On the free end of a charging lead sits a small two-pin socket that people plug a battery into. It needs a body that fingers can hold, and that keeps pulls off the crimps.

The socket's housing is nylon, 9 mm long, 6.8 wide and 2.8 thick. Its plug cavity runs 5.4 mm in from the mouth and must stay clean and undistorted; behind that the housing is closed. Two 0.6 mm cores enter its back. They come from a round lead, 1.8 mm across with a TPE jacket, on the same axis. The cores may be bared for as long as you need.

Allow for a 20 N tug on the lead and for many pluggings. We make 20,000 leads a year, and the socket is crimped on before your part is added.

Because the socket is already crimped on, I mould the grip round it, the cores and the jacket in one shot. TPE is soft to hold and fuses with the lead's TPE jacket. I choose a grade made to bond to nylon as well.

The body is 9.8 x 6 mm and 14 mm long, which leaves about 1.5 mm of material round the housing. The housing is sunk 2.8 mm into the front. Its closed back is 3.6 mm long, so the moulding ends 0.8 mm short of the plug cavity and can't press its walls in.

The jacket ends 8 mm behind the front face. From there back, 13 mm of it is buried, counting the tail. That gives a bond of about 73 mm², and a 20 N tug loads it with less than 0.3 MPa, so the jacket stays put in the grip.

The grade matters for the grip's hold on the housing. Ordinary TPE doesn't bond to nylon, and the 2.8 mm of housing inside has smooth sides, so with a plug in the socket nearly the whole 20 N would pass through the cores to the crimps. With the nylon-bonding grade, the housing's buried sides, 2 x (6.8 + 2.8) x 2.8 = 54 mm², carry the 20 N at less than 0.4 MPa. Such grades peel from nylon at about 3 N/mm, so to start a peel all round the housing's 19.2 mm edge takes about 58 N. The bond needs dry housings, warmed to about 80 °C just before the shot. That is one more step for each lead, but nylon keeps its shape at that heat, so the plug cavity stays true.

The tail is 7 mm long and tapers from 7 x 5 mm, with two grooves so that it bends with the lead. The body's long sides lean 2 degrees from the mid-plane, where the mould parts.

The model, in FreeCAD:

```python
"""Socket grip."""

import math

import FreeCAD as App
import Part
from FreeCAD import Vector

LINK_W, LINK_T, LINK_L, LINK_PITCH, LINK_DEPTH = 6.8, 2.8, 9, 2, 5.4
LINK_BEVEL = 0.8  # the two lower corners are filled, so that the plug goes in one way up only
LINK_PLUS = -LINK_PITCH / 2  # plus lies on this side of the key
CORD_D, CORE_D = 1.8, 0.6
RELIEF_W = 7
RELIEF_T = 5
RELIEF_RIBS = 3
RELIEF_TAPER = 7
GRIP_W, GRIP_T, GRIP_L, GRIP_TAIL, GRIP_SUNK = 9.8, 6, 14, 7, 2.8
GRIP_STRIPPED = 8  # where the lead's jacket ends and its two cores part


def profile_face(x, points):
    """A polygon of (y, z) points, square to the x axis."""
    corners = [Vector(x, y, z) for y, z in points]
    return Part.Face(Part.makePolygon(corners + corners[:1]))


def rounded_rectangle(x, width, thick, radius):
    """A wire round the x axis, square to it."""
    arcs = []
    for k, (side, up) in enumerate(((1, 1), (-1, 1), (-1, -1), (1, -1))):
        centre = Vector(x, side * (width / 2 - radius), up * (thick / 2 - radius))
        angles = [math.radians(90 * k + a) for a in (0, 45, 90)]
        arcs.append([centre + Vector(0, radius * math.cos(a), radius * math.sin(a)) for a in angles])
    edges = []
    for k, arc in enumerate(arcs):
        edges.append(Part.Arc(*arc).toShape())
        edges.append(Part.LineSegment(arc[2], arcs[(k + 1) % 4][0]).toShape())
    return Part.Wire(edges)


def link_section():
    """The plug's section and the socket's, at the socket's floor: square above, bevelled below."""
    y, z = (LINK_W - 1.6) / 2, (LINK_T - 0.8) / 2
    return profile_face(LINK_L - LINK_DEPTH, [
        (y, z), (-y, z),
        (-y, LINK_BEVEL - z), (LINK_BEVEL - y, -z),
        (y - LINK_BEVEL, -z), (y, LINK_BEVEL - z),
    ])


def make_battery_socket():
    """From its back along +x; the ears beside its mouth guide the plug, and the notch between them, in the top wall only, takes its key."""
    socket = Part.makeBox(LINK_L, LINK_W, LINK_T, Vector(0, -LINK_W / 2, -LINK_T / 2))
    socket = socket.cut(link_section().extrude(Vector(LINK_DEPTH, 0, 0)))
    notch = Part.makeBox(1.6, LINK_W - 2.6, LINK_T, Vector(LINK_L - 1.6, -(LINK_W - 2.6) / 2, 0))
    return socket.cut(notch)


def ribbed_tail(width, thick, length, ribs):
    """A tapered, ribbed sleeve along +x."""
    pitch = length / (ribs - 0.35)
    inset = length * math.tan(math.radians(RELIEF_TAPER))
    tail = Part.makeLoft([
        rounded_rectangle(0, width, thick, 1.2),
        rounded_rectangle(length, width - 2 * inset, thick - 2 * inset, 1.2 - inset),
    ], True, True)
    for k in range(ribs - 1):
        x = pitch * (k + 0.65)
        groove = Part.makeBox(pitch * 0.35, width, thick, Vector(x, -width / 2, -thick / 2))
        core = Part.Face(rounded_rectangle(x, width - 2.4, thick - 1.8, 0.8))
        tail = tail.cut(groove.cut(core.extrude(Vector(pitch * 0.35, 0, 0))))
    return tail


def cord_length(start, end):
    """A straight length of the charging lead along x."""
    return Part.makeCylinder(CORD_D / 2, end - start, Vector(start, 0, 0), Vector(1, 0, 0))


def grip_outside():
    half, lean = GRIP_W / 2, GRIP_T / 2 * math.tan(math.radians(2))
    section = profile_face(-GRIP_L, [
        (half, 0), (half - lean, GRIP_T / 2), (lean - half, GRIP_T / 2),
        (-half, 0), (lean - half, -GRIP_T / 2), (half - lean, -GRIP_T / 2),
    ])
    grip = section.extrude(Vector(GRIP_L, 0, 0))
    corners = [e for e in grip.Edges if e.BoundBox.XLength > 1 and abs(e.CenterOfMass.z) > 1]
    grip = grip.makeFillet(1, corners)
    tail = ribbed_tail(RELIEF_W, RELIEF_T, GRIP_TAIL, RELIEF_RIBS)
    tail = tail.rotated(Vector(0, 0, 0), Vector(0, 0, 1), 180).translated(Vector(-GRIP_L, 0, 0))
    return grip.fuse(tail).removeSplitter()


def core_ends(pole):
    """A core in the grip: where it leaves the jacket, and where it is crimped in the socket's back."""
    return Vector(-GRIP_STRIPPED, -pole * (CORD_D - CORE_D) / 3, 0), Vector(-GRIP_SUNK, pole * LINK_PLUS, 0)


def grip_insert(length):
    """The lead's end as it lies in the grip: the charging socket, the two cores that are crimped in it, and so much of the jacket."""
    socket = make_battery_socket().translated(Vector(-GRIP_SUNK, 0, 0))
    parts = [cord_length(-GRIP_STRIPPED - length, -GRIP_STRIPPED)]
    for pole in (1, -1):
        start, end = core_ends(pole)
        circle = Part.Circle(start, Vector(1, 0, 0), CORE_D / 2).toShape()
        parts.append(Part.Face(Part.Wire([circle])).extrude(end - start))
    return socket.multiFuse(parts)


def make_socket_grip():
    """From its front face; moulded in a TPE that bonds to nylon, over the charging socket's warmed back, the cores and the lead's jacket."""
    return grip_outside().cut(grip_insert(GRIP_L + GRIP_TAIL)).removeSplitter()


result = make_socket_grip()
Part.show(result)
```
